The basket collects what a pool robot sweeps up: at least 2.8 litres, 1.5 kg wet. It hangs under the lid and lifts out with it.

From the pool floor (z) and midway between the axles (x to the tail):
- Room between guides at z 24: x -96.8 to 30.8, y ±94.8. The guides are ribs under 3 mm thick: at x -70 and -20 along the sides, and at y ±45 in front and behind. Between them there is more room.
- Water, 22 m³/h, comes up through a separate door that forms the floor. It leaves through polyester mesh 0.5 mm thick: four panels of 58 × 138 mm and two of 86 × 138. No dirt may pass their edges.
- The door swings on 3 mm pins at x 4, z 33. At the front its buckle, with a window 9 mm wide, snaps on at z 54.
- The lid rests at z 219, with screws of 4.2 mm at x -70 and -28, y ±25.
- The lid's catch is screwed on at x -84, y ±17, z 210. It pulls down with 200 N when the robot is lifted by its lid.
- 40,000 a year, in chlorinated water.

The mesh must be tight at its edges, so the basket is a PP frame injection moulded over the six panels. PP stands chlorinated water and rinses clean.

It measures 126 × 188 mm at the foot and 163 in height to the roof, 190 to the tops of its posts, with 2.2 mm walls that taper by 1°. That drops easily between the guides, which the barb and the pins' bosses pass to one side, and leaves about 3.1 litres above the door. Each panel has three openings with 4 mm bars between them. Together they are about 0.043 m², so 22 m³/h pass at only 0.14 m/s.

Four posts carry the lid. They are hollow from below, so the screws go in from inside the basket. Two bosses take the catch. Its 200 N would bend the thin roof, so a 2.4 mm rib runs from the front wall past each boss to the nearest post.

The foot is open for the door. A barb 8 mm wide stands out by 3.0 at the front for the buckle, ramped below so that the buckle rides over it.

The model, in build123d:

```python
"""Basket. A frame that is open below, moulded over its six mesh panels. Two ribs lead the catch's load from the front wall to the posts that carry the lid."""

from math import cos, radians, sin, tan
from build123d import *

WALL = 3  # covers
DRAFT, RIB_DRAFT = 1, 0.6
PILOT = {2.9: 2.3, 3.5: 2.8, 4.2: 3.3}  # holes for tapping screws
CLEAR = {2.9: 3.2, 3: 3.4, 3.5: 3.9, 4: 4.5, 4.2: 4.6}
GRIP_FLOOR = 222
GRIP_SCREWS = [(x, y) for x in (-70, -28) for y in (-25, 25)]
CATCH_ROOT_Z = 210
CATCH_SCREWS = [(-84, -17), (-84, 17)]
BASKET_X, BASKET_L, BASKET_W, BASKET_R, BASKET_FOOT, BASKET_TOP, BASKET_WALL = -33, 126, 188, 18, 29, 192, 2.2
DOOR_PIN_X = 4
DOOR_PIN_Z = 33
DOOR_BARB_Z = 54
DOOR_BARB_W = 8
DOOR_BARB = 2.6
MESH_T, MESH_H, MESH_R, MESH_Z, END_MESH_W, END_MESH_Y, SIDE_MESH_W = 0.5, 138, 3, 115, 58, 45, 86
SIDES = (-1, 1)
UP = (0, 0, 1)
DOWN = (0, 0, -1)
BACK = (1, 0, 0)
IN = (0, 1, 0)


def slope(angle):
    return tan(radians(angle))


def peg(at, way, d, length, draft=DRAFT):
    """A boss or a core pin: d across at its root, and narrower along its way."""
    plane = Plane(at, z_dir=way)
    return Solid.make_cone(d / 2, d / 2 - length * slope(draft), length, plane) if draft else Solid.make_cylinder(d / 2, length, plane)


def pilot(at, way, screw, depth):
    """The hole for a tapping screw, with its lead-in."""
    return peg(at, way, PILOT[screw] + 0.1, depth, RIB_DRAFT).fuse(peg(at, way, PILOT[screw] + 1, 0.8, 35))


def frame(plane, length, width, r, lift=0):
    wire = Wire.make_rect(length, width)
    return plane.offset(lift) * (wire.fillet_2d(r, wire.vertices()) if r else wire)


def pad(at, way, length, width, height, r=0, draft=DRAFT, along=None):
    """A drafted rib, pocket or box: length x width at its root, the length along x (along y if its way is x)."""
    plane, less = Plane(at, x_dir=along or (IN if way[0] else BACK), z_dir=way), 2 * height * slope(draft)
    return Solid.make_loft([frame(plane, length, width, r), frame(plane, length - less, width - less, r and r - less / 2, height)], True)


def both_sides(*solids):
    return [*solids, *(s.mirror(Plane.XZ) for s in solids)]


def cut(*solids):
    add(list(solids), mode=Mode.SUBTRACT)


def join(*solids):
    add(list(solids))


def prism(outline, y0, y1):
    """An outline of (x, z) corners, from y0 to y1."""
    return Solid.extrude(Face(Wire.make_polygon([(x, y0, z) for x, z in outline])), (0, y1 - y0, 0))


def basket_body(inset=0):
    foot = Face(frame(Plane((BASKET_X, 0, BASKET_FOOT)), BASKET_L - 2 * inset, BASKET_W - 2 * inset, BASKET_R - inset))
    body = Solid.extrude_taper(foot, (0, 0, BASKET_TOP - BASKET_FOOT - inset), DRAFT)
    return body.fillet(4 - inset, body.faces().sort_by(Axis.Z)[-1].edges())


def mesh_places():
    """Each panel's plane, on the basket's inner face and looking out, with its width."""
    lean, places = (MESH_Z - BASKET_FOOT) * slope(DRAFT) + BASKET_WALL, []
    for s in SIDES:
        out = s * cos(radians(DRAFT))
        places += [(Plane((BASKET_X + s * (BASKET_L / 2 - lean), y, MESH_Z), x_dir=IN, z_dir=(out, 0, sin(radians(DRAFT)))), END_MESH_W) for y in (-END_MESH_Y, END_MESH_Y)]
        places.append((Plane((BASKET_X, s * (BASKET_W / 2 - lean), MESH_Z), x_dir=BACK, z_dir=(0, out, sin(radians(DRAFT)))), SIDE_MESH_W))
    return places


BASKET_FRONT = BASKET_X - BASKET_L / 2

seat = GRIP_FLOOR - WALL
with BuildPart() as basket:
    add(basket_body())
    join(*(peg((x, y, BASKET_TOP - 1), UP, 15.4, seat + 1 - BASKET_TOP) for x, y in GRIP_SCREWS), *(peg((x, y, BASKET_TOP - 1), UP, 7.8, CATCH_ROOT_Z + 1 - BASKET_TOP) for x, y in CATCH_SCREWS))
    join(*(peg((DOOR_PIN_X, s * (BASKET_W / 2 - 1), DOOR_PIN_Z), (0, s, 0), 7, 3) for s in SIDES))
    post, boss = Vector(GRIP_SCREWS[1]), Vector(CATCH_SCREWS[1])
    way, foot = (boss - post).normalized(), BASKET_TOP - 4
    join(*both_sides(pad(post + way * 15.4 + (0, 0, foot), UP, 18.4, 2.4, CATCH_ROOT_Z - foot, draft=RIB_DRAFT, along=way)))
    barb = [(BASKET_FRONT + 1, DOOR_BARB_Z - 7.8), (BASKET_FRONT - DOOR_BARB, DOOR_BARB_Z - 0.8), (BASKET_FRONT - DOOR_BARB, DOOR_BARB_Z), (BASKET_FRONT + 1, DOOR_BARB_Z + 0.05)]
    join(prism(barb, -DOOR_BARB_W / 2, DOOR_BARB_W / 2))
    cut(basket_body(BASKET_WALL), *(peg((x, y, BASKET_TOP - 3), UP, 11, seat - WALL + 3 - BASKET_TOP) for x, y in GRIP_SCREWS))
    panes = []
    for plane, width in mesh_places():
        panes.append(plane * Solid.extrude(Face(frame(Plane.XY, width, MESH_H, MESH_R, -0.2)), (0, 0, MESH_T + 0.2)))
        panes += [plane * pad((0, k * (MESH_H - 4) / 3, 0), UP, width - 8, (MESH_H - 4) / 3 - 4, 4, 3, draft=-3) for k in (-1, 0, 1)]
    cut(*panes)
    cut(peg((DOOR_PIN_X, -BASKET_W, DOOR_PIN_Z), IN, 3.25, 2 * BASKET_W, 0),
        *(peg((x, y, seat), DOWN, CLEAR[4.2], 4, 0) for x, y in GRIP_SCREWS), *(pilot((x, y, CATCH_ROOT_Z), DOWN, 3.5, 16) for x, y in CATCH_SCREWS))

result = basket.part
```
